- Joins a motor's outer magnet ring to its shaft and propeller, and draws cooling air out of the motor.
- Datum: the propeller face. Depths run toward the motor.
- Propeller: four M3 on a 20 mm circle, eight M5 on a 30 mm circle.
- Shaft: 13.03 mm, pressed in from the propeller side. Its 14.5 mm head bears at depth 2 mm.
- Bearing: inner ring, 15.8 mm outside, at depth 15.1 mm. Nothing else of the bearing may be touched.
- Steel ring: 86.6 mm bore, ends at depth 13.6 mm.
- Magnets: 28, each 7.2 mm wide, at radius 40.5 to 43.25 mm, ending at depth 17.1 mm. They need even spacing.
- Inlet plate: 82 mm in diameter, 22.3 mm bore, 1 mm thick, seated at depth 10.1 mm, with M2.5 screws at radius 16 mm, at ±66° and ±114°, and twelve inlets at radius 23 mm, every 30° from 15°.
- Loads: 210 N outward, 7 N m, 8,000 rpm either way.
- 1,000 a year.

One piece of 6061-T6, turned from both ends and then milled, keeps the propeller face, shaft bore and ring seat true to each other.

Twelve vanes, 1.5 mm thick, run straight out from a 40 mm hub, so the fan works alike in both directions. Air leaves by a groove 5 mm high at the rim. Outside radius 39.5 mm the vanes are only 2 mm high, and there they carry the magnet ring. At 7 N m each takes 7/0.0395/12 = 15 N on about 4.7 mm², which is little. The roof thickens from 1.5 mm at the rim to 2.3 mm at the hub.

The spigot is 86.68 mm, a 0.08 mm press in the steel ring. It must be bonded there as well, for aluminium shrinks more than steel: 40 °C of cooling takes about 0.04 mm off the press. Slots 7.3 mm wide and 3 mm deep in its end leave 28 fingers that space the magnets.

A nose 0.5 mm high, as wide as the inner ring, keeps the boss off the bearing's shield. The M5 threads run through to the inlet plate, 10.1 mm.

The model, in CadQuery:

```python
"""Rotor cap.

Heights run from the tips of its fingers, z = 0, to the propeller face, z = 20.1.
A size named ..._AT is a depth behind the motor's mounting face.
"""

import math
import cadquery as cq

MOTOR_D = 90
MOTOR_L = 67.1  # mounting face to the tip of the shaft
LEAD_IN = 0.5
EDGE = 0.3
PITCH = {2: 0.4, 2.5: 0.45, 3: 0.5, 5: 0.8, 10: 1.5}  # ISO metric coarse threads
TUBE_END_AT = 48
INNER_RING_D = 15.8
STACK_AT = 26
POLES = 28
MAGNET_W = 7.2
MAGNET_L = 20
BELL_D = 89.6
RING_BORE = 86.6
RING_PRESS = 0.08  # before the ring is plated
BELL_BORE = 82.6
FINGER_H = 3
FINGER_PLAY = 0.1
SPIGOT_H = 6.5
BOSS_D = 22
NOSE_H = 0.5  # the boss bears on the top bearing's inner ring only
FAN_SEAT_H = 10
OUTLET_H = 12
FAN_ROOF_H = 17
OUTLET_ROOT_D = 79
ROOF_T = 1.5
ROOF_RISE = 0.8
CAP_HUB_D = 40
VANES = 12  # radial, for either way of turning
VANE_T = 1.5
VANE_CORNER_R = 3.2
PROP_FACE_D = 40
PROP_OUTER_PCD = 30  # eight M5
PROP_OUTER_HOLES = 8
PROP_OUTER_M = 5
PROP_INNER_PCD = 20  # four M3
PROP_INNER_HOLES = 4
PROP_INNER_M = 3
PROP_INNER_DEEP = 6
FAN_SCREW_PCD = 32
FAN_SCREW_ANGLE = 66
FAN_SCREW_M = 2.5
FAN_SCREW_L = 6
SHAFT_D = 13  # in the rotor cap, so that the journal passes through unscored
SHAFT_HEAD_D = 14.5
HEAD_SEAT_DEEP = 2
HEAD_PLAY = 0.2  # round the shaft's head, on the diameter
PILOT_L = 4
PROP_FACE_AT = MOTOR_L - PILOT_L
CAP_AT = STACK_AT + MAGNET_L - FINGER_H
CAP_H = PROP_FACE_AT - CAP_AT
BOSS_H = TUBE_END_AT + NOSE_H - CAP_AT


def polar(r, angle):
    return r * math.cos(math.radians(angle)), r * math.sin(math.radians(angle))


FAN_HOLES = [polar(FAN_SCREW_PCD / 2, angle) for angle in (FAN_SCREW_ANGLE, 180 - FAN_SCREW_ANGLE, 180 + FAN_SCREW_ANGLE, -FAN_SCREW_ANGLE)]


def drilled(thread, deep):
    """Depth of the hole under a blind thread."""
    return deep + 3 * PITCH[thread]


def bay(inner, outer, angle, rib, corner, bottom, height):
    """The room between two radial ribs, of which the first lies on the x axis."""
    a = math.degrees(math.asin(rib / 2 / inner))
    b = math.degrees(math.asin(rib / 2 / outer))
    return (
        cq.Workplane("XY", origin=(0, 0, bottom))
        .moveTo(*polar(inner, a))
        .lineTo(*polar(outer, b))
        .threePointArc(polar(outer, angle / 2), polar(outer, angle - b))
        .lineTo(*polar(inner, angle - a))
        .threePointArc(polar(inner, angle / 2), polar(inner, a))
        .close()
        .extrude(height)
        .edges("|Z")
        .fillet(corner)
    )


rim, spigot, bore, seat = BELL_D / 2, (RING_BORE + RING_PRESS) / 2, BELL_BORE / 2, SHAFT_D / 2
eave, head = FAN_ROOF_H + ROOF_T, (SHAFT_HEAD_D + HEAD_PLAY) / 2
slope = math.atan2(ROOF_RISE, rim - PROP_FACE_D / 2)

cap = (
    cq.Workplane("XZ")
    .polyline([
        (seat, BOSS_H - NOSE_H), (INNER_RING_D / 2, BOSS_H - NOSE_H), (INNER_RING_D / 2, BOSS_H),
        (BOSS_D / 2 - EDGE, BOSS_H), (BOSS_D / 2, BOSS_H + EDGE),
        (BOSS_D / 2, FAN_SEAT_H), (bore, FAN_SEAT_H), (bore, 0),
        (spigot - LEAD_IN, 0), (spigot, LEAD_IN),
        (spigot, SPIGOT_H), (rim, SPIGOT_H),
        (rim, eave - LEAD_IN), (rim - LEAD_IN * math.cos(slope), eave + LEAD_IN * math.sin(slope)),
        (PROP_FACE_D / 2, eave + ROOF_RISE),
        (PROP_FACE_D / 2, CAP_H - EDGE), (PROP_FACE_D / 2 - EDGE, CAP_H),
        (head, CAP_H), (head, CAP_H - HEAD_SEAT_DEEP),
        (seat + EDGE, CAP_H - HEAD_SEAT_DEEP), (seat, CAP_H - HEAD_SEAT_DEEP - EDGE),
    ])
    .close()
    .revolve(360, (0, 0, 0), (0, 1, 0))
)

# fan: twelve bays, and the groove that opens them at the rim
vane_bay = bay(CAP_HUB_D / 2, bore, 360 / VANES, VANE_T, VANE_CORNER_R, FAN_SEAT_H, FAN_ROOF_H - FAN_SEAT_H)
for k in range(VANES):
    cap = cap.cut(vane_bay.rotate((0, 0, 0), (0, 0, 1), k * 360 / VANES))
groove = (
    cq.Workplane("XY", origin=(0, 0, OUTLET_H))
    .circle(MOTOR_D / 2)
    .circle(OUTLET_ROOT_D / 2)
    .extrude(FAN_ROOF_H - OUTLET_H)
)
cap = cap.cut(groove)

# fingers that space the magnets
gaps = (
    cq.Workplane("XY")
    .polarArray(bore, 0, 360, POLES)
    .rect(2 * (rim - bore), MAGNET_W + FINGER_PLAY)
    .extrude(FINGER_H)
)
cap = cap.cut(gaps)

# tapped holes for the propeller and for the fan plate
cap = (
    cap.faces(">Z")
    .workplane(origin=(0, 0, CAP_H))
    .polarArray(PROP_OUTER_PCD / 2, 0, 360, PROP_OUTER_HOLES)
    .hole(PROP_OUTER_M)
    .polarArray(PROP_INNER_PCD / 2, 180 / PROP_OUTER_HOLES, 360, PROP_INNER_HOLES)
    .hole(PROP_INNER_M, drilled(PROP_INNER_M, PROP_INNER_DEEP))
)
fan_screws = (
    cq.Workplane("XY", origin=(0, 0, FAN_SEAT_H))
    .pushPoints(FAN_HOLES)
    .circle(FAN_SCREW_M / 2)
    .extrude(drilled(FAN_SCREW_M, FAN_SCREW_L))
)

result = cap.cut(fan_screws)
```
